Low in the nose of a flooded underwater drone there is room for a block that adds at least 130 g of lift in fresh water and keeps it at 100 m, where the pressure is 0.98 MPa. With x forward, y to starboard and z down from the seam, its neighbours are a vertical tunnel 75 mm across at x = 70 with screw ears out to 45 mm at ±60 degrees, screw posts up to 11 mm thick at (108, ±29), a camera from x = 133 within y = ±27, lamps 28 mm across at y = ±62 whose cable glands start at x = 143, ducts from y = ±82, the curved skin about 40 mm down, and another float whose flat underside is at z = −3. Cables cross between z = −3 and 6, and a loop of motor lead hangs at x = 70 to 93, y = 44 to 59, z = 16 to 22; the block must stay put without gripping them, and 3,000 are needed a year.

The block needs lift that survives 0.98 MPa. Rigid closed-cell polyurethane at 220 kg/m³ crushes at about 3 MPa, three times the load. About 0.2 litre gives 0.2 x (1000 − 220) = 156 g or so.

I make it a slab 27 mm deep that starts 6 mm below the seam, which leaves the cables their layer. Four tapered feet, 9 mm high, reach through that layer to the float above. With the feet against that float and the flanks against the skin, the slab is trapped and needs no fasteners.

The plan is cut clear of the tunnel, its ears, the posts and the camera's rear, and ends at x = 141, 2 mm short of the lamps' glands. A pocket to starboard, 24 mm below the seam at its deepest, takes the loop of motor lead.

It is moulded in a two-part mould, parted at the flat upper face. Pocket and feet open the same way. Upright walls and post holes, 27 mm deep, would bind in the mould. So they have 1 degree of draft, and the foam draws in by 0.5 mm a side toward the bottom; that costs some 3 g of lift, which the 156 g allow for. At the bottom 3.3 mm of foam is left between the tunnel and each post hole.

CAD program (build123d, mm):

```python
"""Lower nose float. A slab that lies between the flanks; its feet reach up to the upper float.

z points down from the seam and y to starboard. The skin's two halves are alike, and the functions that draw it are worded for the upper one, with z up.
"""

import math
from functools import cache
from build123d import *

FRONT_X, REAR_X = 70, -128  # lift thrusters
WALL = 2.4
RIBS = [
    [(215, 0, 24), (213, 24, 23), (206, 48, 21), (198, 65, 19), (190, 76, 16)],
    [(207, 0, 33), (204, 24, 33), (196, 47, 32), (187, 65, 29), (180, 81, 18)],
    [(173, 0, 42), (171, 24, 42), (167, 48, 42), (164, 73, 37), (172, 83, 20), (169, 93, 16), (155, 116, 13), (131, 135, 11)],
    [(129, 0, 47), (124, 23, 47), (112, 42, 48), (121, 76, 42), (125, 85, 23), (122, 94, 19), (107, 119, 14), (104, 145, 10)],
    [None, None, (93, 53, 48), (95, 78, 44), (96, 87, 25), None, (83, 132, 12), (80, 152, 10)],
    [None, None, (70, 58, 49), (68, 82, 48), (70, 94, 30), None, (60, 140, 10), (59, 156, 9)],
    [None, None, (48, 54, 50), (45, 91, 50), (51, 107, 35), None, (42, 144, 9), (42, 158, 9)],
    [(12, 0, 50), (17, 23, 50), (29, 43, 50), (28, 96, 52), (38, 123, 38), (29, 140, 30), (25, 147, 14), (28, 160, 9)],
    [(-3, 0, 50), (0, 26, 50), (9, 53, 50), (12, 90, 52), (20, 122, 51), (19, 145, 40), (17, 157, 24), (15, 161, 9)],
    [(-22, 0, 49), (-20, 26, 49), (-12, 54, 49), (-9, 87, 51), (-6, 119, 54), (-6, 144, 44), (-6, 159, 26), (-6, 162, 9)],
    [(-42, 0, 48), (-42, 26, 48), (-41, 54, 48), (-44, 84, 50), (-44, 116, 55), (-44, 144, 46), (-44, 160, 28), (-44, 163, 9)],
    [(-60, 0, 47), (-62, 24, 47), (-70, 49, 47), (-86, 80, 48), (-91, 111, 52), (-91, 140, 45), (-90, 157, 27), (-88, 161, 9)],
    [(-75, 0, 46), (-79, 21, 46), (-91, 38, 45), (-107, 78, 45), (-102, 107, 51), (-100, 138, 43), (-98, 155, 26), (-98, 160, 9)],
    [None, None, (-108, 49, 42), (-119, 70, 39), (-109, 96, 37), (-103, 127, 33), (-102, 146, 13), (-109, 158, 9)],
    [None, None, (-128, 53, 37), (-134, 63, 33), (-127, 74, 27), None, (-120, 143, 9), (-124, 156, 9)],
    [None, None, (-149, 49, 33), (-152, 59, 27), (-149, 65, 20), None, (-143, 133, 10), (-142, 151, 9)],
    [(-182, 0, 36), (-178, 21, 36), (-166, 38, 33), (-169, 58, 23), (-168, 69, 16), (-176, 91, 14), (-164, 117, 11), (-157, 144, 9)],
    [(-194, 0, 23), (-192, 25, 23), (-187, 46, 21), (-185, 63, 19), (-186, 78, 16), (-186, 97, 14), (-176, 120, 11), (-168, 136, 9)],
    [(-208, 0, 10), (-207, 28, 10), (-205, 53, 10), (-201, 72, 10), (-198, 87, 9), (-194, 103, 9), (-186, 118, 9), (-178, 127, 9)],
]
MOUND_TOP, MOUND_LIP = 55, 2
MOUNDS = {FRONT_X: ((47, -2), (42, 0), (36, 2)), REAR_X: ((44, -3), (41, 0), (35, 3))}  # control rings: radius, height above the top
DECK_SCREWS = ((108, 29, 26),)
DRAFT = 1
LEAD_Z = -19
GRILLE_R = 34
GRILLE_EAR_R, GRILLE_EARS = 41.5, (60, -120)  # screw holes; the bosses lie opposite
FLOAT_Z = 3
FLOAT_PLAY = 0.2
LOWER_NOSE_FLOAT, CAMERA_ROOM = (76, 141, 81.5), (132.5, 29.5)  # at the upper face: from x, to x, half width; and from x, half width
LOWER_FLOAT_Z, LOWER_FLOAT_DEEP, FLOAT_FEET = 6, 27, ((132, 44), (84, 72))  # the leads lie between the nose floats
LOOP_L, LOOP_Y = 23, (44, 59)  # a lift motor's lead lies in a loop of slack: how far it reaches from the tunnel's axis, and the y of its two runs
MAX = (Align.CENTER, Align.CENTER, Align.MAX)


def pairs(places):
    """Each place on the port side and on the starboard side."""
    return [(x, side * y, *rest) for x, y, *rest in places for side in (1, -1)]


def fin(x0, x1, y0, y1, tip, root):
    """A drafted rib or slot along z that covers that rectangle at its tip."""
    with BuildPart() as part:
        with BuildSketch(Plane.XY.offset(tip)), Locations(((x0 + x1) / 2, (y0 + y1) / 2)):
            Rectangle(abs(x1 - x0), abs(y1 - y0))
        extrude(amount=root - tip, taper=-DRAFT)
    return part.part


@cache
def control_net():
    """The ribs as a net of quads. Its free edges run down to the seam, or up to the top of a mound; the quads beyond only steer the surface."""
    at = {(i, side * j): Vector(p[0], side * p[1], p[2]) for i, rib in enumerate(RIBS) for j, p in enumerate(rib) if p for side in (1, -1)}
    cells = [((i, j), (i, j + 1), (i + 1, j + 1), (i + 1, j)) for i, j in at]
    quads = [q for q in cells if all(v in at for v in q)]
    sides = {(q[k - 1], q[k]) for q in quads for k in range(4)}
    after = {a: b for a, b in sorted(sides) if (b, a) not in sides}
    before = {b: a for a, b in after.items()}
    beyond = []
    for a, b in after.items():
        p = at[a]
        if abs(a[1]) <= 2 and 0 < a[0] < len(RIBS) - 1:
            x = min(MOUNDS, key=lambda axis: abs(p.X - axis))
            turn = round(math.degrees(math.atan2(p.Y, p.X - x)) / 22.5) * 22.5
            rings = [Vector(r, 0, MOUND_TOP + z).rotate(Axis.Z, turn) + (x, 0, 0) for r, z in MOUNDS[x]]
        else:
            way = sum((Vector(d.Y, -d.X).normalized() for d in (at[b] - p, p - at[before[a]])), Vector())
            flare = way.normalized() * (1 + 0.08 * p.Z)
            rings = [Vector(p.X, p.Y, 0) + flare, Vector(p.X, p.Y, -p.Z) + flare * 0.4]
        at.update({(*a, k): ring for k, ring in enumerate(rings)})
        ours, theirs = ([v] + [(*v, k) for k in range(len(rings))] for v in (a, b))
        *strip, last = zip(theirs, ours, ours[1:], theirs[1:])
        quads += strip
        beyond.append(last)
    return at, quads, beyond


@cache
def patches():
    """A bicubic patch for each quad, as 4 x 4 poles: together they are one smooth subdivision surface."""
    at, quads, beyond = control_net()
    around = {v: [q for q in quads + beyond if v in q] for v in at}

    @cache
    def inner(q, v):
        k, n = q.index(v), len(around[v])
        return (at[v] * n + (at[q[k - 1]] + at[q[k - 3]]) * 2 + at[q[k - 2]]) / (n + 5)

    @cache
    def edge(v, w):
        near = [inner(q, v) for q in around[v] if w in q]
        return sum(near, Vector()) / len(near)

    return [[[edge(a, a), edge(a, d), edge(d, a), edge(d, d)],
             [edge(a, b), inner(q, a), inner(q, d), edge(d, c)],
             [edge(b, a), inner(q, b), inner(q, c), edge(c, d)],
             [edge(b, b), edge(b, c), edge(c, b), edge(c, c)]] for q in quads for a, b, c, d in [q]]


@cache
def normals():
    """The outward normal at 4 x 4 points of each patch: level along the seam, and alike where patches meet."""
    faces = [Face.make_bezier_surface(net) for net in patches()]
    spots = [[[face.position_at(u / 3, v / 3) for v in range(4)] for u in range(4)] for face in faces]
    name = lambda p: tuple(round(c + 0.00037, 3) for c in p)
    summed = {}
    for face, grid in zip(faces, spots):
        for u, row in enumerate(grid):
            for v, p in enumerate(row):
                summed[name(p)] = summed.get(name(p), Vector()) + face.normal_at(u / 3, v / 3)

    def normal(p):
        n = summed[name(p)].normalized()
        return Vector(n.X, n.Y, 0 if abs(p.Z) < 1e-6 else MOUND_LIP / WALL if abs(p.Z - MOUND_TOP) < 1e-6 else n.Z)

    return [[[(p, normal(p)) for p in row] for row in grid] for grid in spots]


def poles(p):
    """Those of the cubic through four points."""
    return [p[0], (p[1] * 18 - p[0] * 5 - p[2] * 9 + p[3] * 2) / 6, (p[2] * 18 - p[3] * 5 - p[1] * 9 + p[0] * 2) / 6, p[3]]


@cache
def surface(depth):
    """The upper skin at that depth under its outside: its faces with the flat tops of the mounds, and its outlines at the seam."""
    faces, low, high = [], [], []
    for grid in normals():
        rows = [poles([p - n * depth for p, n in row]) for row in grid]
        net = list(zip(*map(poles, zip(*rows))))
        faces.append(Face.make_bezier_surface(net))
        for rim, z in ((low, 0), (high, MOUND_TOP)):
            if all(abs(row[3][0].Z - z) < 1e-6 for row in grid):
                rim.append(Edge.make_bezier(*(row[3] for row in net)))
    return faces + [Face(w) for w in Wire.combine(high)], Wire.combine(low)


def seam_face(depth):
    outline, *loops = sorted(surface(depth)[1], key=lambda w: -w.length)
    return Face(outline, loops)


@cache
def hull(depth=0):
    """All that lies under the upper skin at that depth, down to the seam."""
    return Solid(Shell([*surface(depth)[0], seam_face(depth)]))


def drafted_slab():
    """The slab, clear of the lift tunnel with its ears, of the screw posts and of the camera. It is full size at its upper face, and the foam draws in toward the bottom to leave the mould."""
    bottom, draw = LOWER_FLOAT_Z + LOWER_FLOAT_DEEP, LOWER_FLOAT_DEEP * math.tan(math.radians(DRAFT))
    (x0, x1, half), (camera_x, camera_half) = LOWER_NOSE_FLOAT, CAMERA_ROOM
    with BuildPart() as slab:
        add(fin(x0 + draw, x1 - draw, draw - half, half - draw, bottom, LOWER_FLOAT_Z))
        add(fin(camera_x, x1 + 1, -camera_half, camera_half, LOWER_FLOAT_Z, bottom + 1), mode=Mode.SUBTRACT)
        with Locations((FRONT_X, 0, bottom)):
            Cone(GRILLE_R + 4, GRILLE_R + 4 + draw, LOWER_FLOAT_DEEP, align=MAX, mode=Mode.SUBTRACT)
            for way in (1, -1):
                with PolarLocations(GRILLE_EAR_R - 1, 2, way * GRILLE_EARS[0]):
                    Cone(5.5, 5.5 + draw, LOWER_FLOAT_DEEP, align=MAX, mode=Mode.SUBTRACT)
        with Locations(*[(x, y, bottom) for x, y, *_ in pairs(DECK_SCREWS)]):
            Cone(5.6, 5.6 + draw, LOWER_FLOAT_DEEP, align=MAX, mode=Mode.SUBTRACT)
    return slab.part


def nose_loop_room():
    """In the lower nose float, to starboard: a pocket for the loop of the front motor's lead."""
    return fin(FRONT_X, FRONT_X + LOOP_L + 3, GRILLE_R - 10, LOOP_Y[1] + 3, 5 - LEAD_Z, -1)


with BuildPart() as foam:
    add(drafted_slab())
    add(hull(WALL + FLOAT_PLAY), mode=Mode.INTERSECT)
    with Locations(*[(x, y, LOWER_FLOAT_Z) for x, y in pairs(FLOAT_FEET)]):
        Cone(4, 6, LOWER_FLOAT_Z + FLOAT_Z, align=MAX)
    add(nose_loop_room(), mode=Mode.SUBTRACT)

result = foam.part
```
